- Job: the pressure chamber and middle section of a short air cylinder. 5,000 a year.
- Datum: centre of the lower end face, z along the bore, ports toward -y. The upper cap seats at z = 31.
- Piston: enters from above, seal lips 0.35 mm proud, into a 63 H8 bore.
- Caps: 87 mm square, corners R14, with a 39 mm wide port rib whose face lies 47.5 mm from the axis. Both enter the bore by 3.5 mm, with O-rings. Fitting rings may overhang the port face and must not touch the barrel.
- Screws: M16 x 1.5 at (±31, ±31), reaching 15 mm in. Four enter from below, two from above on one diagonal. Each pulls 17 kN.
- Guide rods: 10 mm, running free in the other two corners from above.
- Dowels: 3 mm, standing in 3 mm, at (13, -41) below and (-13, -41) above.
- Size 8 T-slot switches on three sides sense a magnet in the piston.
- Pressure: 10 bar, peaks of 15.

The section is the same from end to end, so it is a hollow extrusion in 6063-T6: slots and rib come with the bar, and only bore, threads, dowel holes and ends are machined. Aluminium also lets the magnet's field through.

The chamber's wall is thinnest between bore and corner thread: 43.8 - 31.5 - 8 = 4.3 mm. At 15 bar the hoop stress there is 1.5 × 31.5 / 4.3 = 11 MPa, which is low. The slots are 5.2 mm deep and leave 7.0 mm to the bore.

All four corner holes are tapped right through. One operation then serves screws from both ends, and the guide rods pass inside the thread.

Each end of the bore has a 30° ramp, 1 mm long. It opens the radius by 0.58 mm, more than a lip stands proud. The rib is 3.8 mm high, 0.2 mm behind the caps' port faces, so no fitting bears on it. The dowel holes are 3.1 mm.

CAD program (CadQuery, mm):

```python
"""Barrel."""

import math
import cadquery as cq

BORE = 63
BODY_W = 87
BODY_R = 14
BARREL_L = 31
PATTERN = 62  # square of the four corner holes
RIB_W, RIB_H, RIB_R, RIB_ROOT_R = 39, 4, 1.5, 1  # raised face that carries the ports
BARREL_RIB_H = RIB_H - 0.2  # stands back, so that no fitting or sealing ring bears on the barrel
EDGE = 0.3  # broken edges
SEAM = 0.1  # the edges of the joints between caps and barrel, which close to a hairline
RAMP, RAMP_ANGLE = 1, 30  # lead-in where a seal slides on; it rises further than a lip stands proud
DRILL_POINT = 140
SLOT_PITCH, SLOT_W, SLOT_MOUTH, SLOT_R = 14, 6.5, 5.3, 0.4
SLOT_FLOOR, SLOT_LIP = 38.3, 41.8  # from the bore's axis
SLOT_SIDES = (-90, 0, 90)
PIN_X = 13
PIN_Y = -41
PIN_HOLE_D, PIN_HOLE_DEPTH = 3.1, 4  # in the barrel
SCREW_D = 16
CORNER = PATTERN / 2
CORNERS = [(-CORNER, -CORNER), (CORNER, -CORNER), (CORNER, CORNER), (-CORNER, CORNER)]
RAMP_RISE = RAMP * math.tan(math.radians(RAMP_ANGLE))


def point_length(d):
    """Length of the point of a drill of diameter d."""
    return d / 2 / math.tan(math.radians(DRILL_POINT / 2))


def half_section(*points):
    """A half section for revolving about Z, from (radius, z) corners."""
    return cq.Workplane("XZ").polyline(points).close()


def body(rib_h):
    """The barrel's profile, extruded: a rounded square with the port rib."""
    square = cq.Workplane("XY").rect(BODY_W, BODY_W).extrude(BARREL_L).edges("|Z").fillet(BODY_R)
    rib = cq.Workplane("XY").center(0, -BODY_W / 2).rect(RIB_W, 2 * rib_h).extrude(BARREL_L)
    return (
        square.union(rib)
        .faces("<Y").edges("|Z").fillet(RIB_R)
        .edges("|Z")
        .filter(lambda e: abs(abs(e.Center().x) - RIB_W / 2) < 0.01 and abs(e.Center().y + BODY_W / 2) < 0.01)
        .fillet(RIB_ROOT_R)
    )


def sensor_slot(width):
    """One T-slot in the +y face of a profile of this width, with rounded lips. It runs out well beyond the face."""
    face, under_lip = width / 2, SLOT_LIP - (SLOT_W - SLOT_MOUTH) / 2
    side = [(SLOT_W / 2, SLOT_FLOOR), (SLOT_W / 2, under_lip), (SLOT_MOUTH / 2, SLOT_LIP), (SLOT_MOUTH / 2, face), (SLOT_MOUTH, face), (SLOT_MOUTH, face + SLOT_MOUTH)]
    return (
        cq.Workplane("XY")
        .polyline(side + [(-x, y) for x, y in reversed(side)]).close()
        .extrude(BARREL_L)
        .edges("|Z")
        .filter(lambda e: abs(e.Center().x) < SLOT_W / 2 + 0.01)
        .fillet(SLOT_R)
    )


r = BORE / 2
barrel = body(BARREL_RIB_H).faces("|Z").edges().chamfer(SEAM)

# All six T-slots
slot = sensor_slot(BODY_W)
for turn in SLOT_SIDES:
    for x in (-SLOT_PITCH / 2, SLOT_PITCH / 2):
        barrel = barrel.cut(slot.translate((x, 0, 0)).rotate((0, 0, 0), (0, 0, 1), turn))

# Bore H8, with a ramp for the seals at each end
barrel = barrel.cut(
    half_section((0, 0), (r + RAMP_RISE, 0), (r, RAMP), (r, BARREL_L - RAMP), (r + RAMP_RISE, BARREL_L), (0, BARREL_L))
    .revolve(360, (0, 0, 0), (0, 1, 0))
)

# The corner holes are tapped right through; the guide rods run free in two of them
barrel = (
    barrel.faces(">Z").workplane(origin=(0, 0, 0))
    .pushPoints(CORNERS)
    .hole(SCREW_D)
    .edges("%CIRCLE")
    .filter(lambda e: abs(e.radius() - SCREW_D / 2) < 0.01)
    .chamfer(EDGE)
)

# The caps' dowels; both ends are alike
pin_r = PIN_HOLE_D / 2
pin_hole = half_section(
    (0, 0), (pin_r + EDGE, 0), (pin_r, -EDGE), (pin_r, -PIN_HOLE_DEPTH), (0, -PIN_HOLE_DEPTH - point_length(PIN_HOLE_D))
).revolve(360, (0, 0, 0), (0, 1, 0))
barrel = barrel.cut(pin_hole.rotate((0, 0, 0), (1, 0, 0), 180).translate((PIN_X, PIN_Y, 0)))
barrel = barrel.cut(pin_hole.translate((-PIN_X, PIN_Y, BARREL_L)))

result = barrel
```
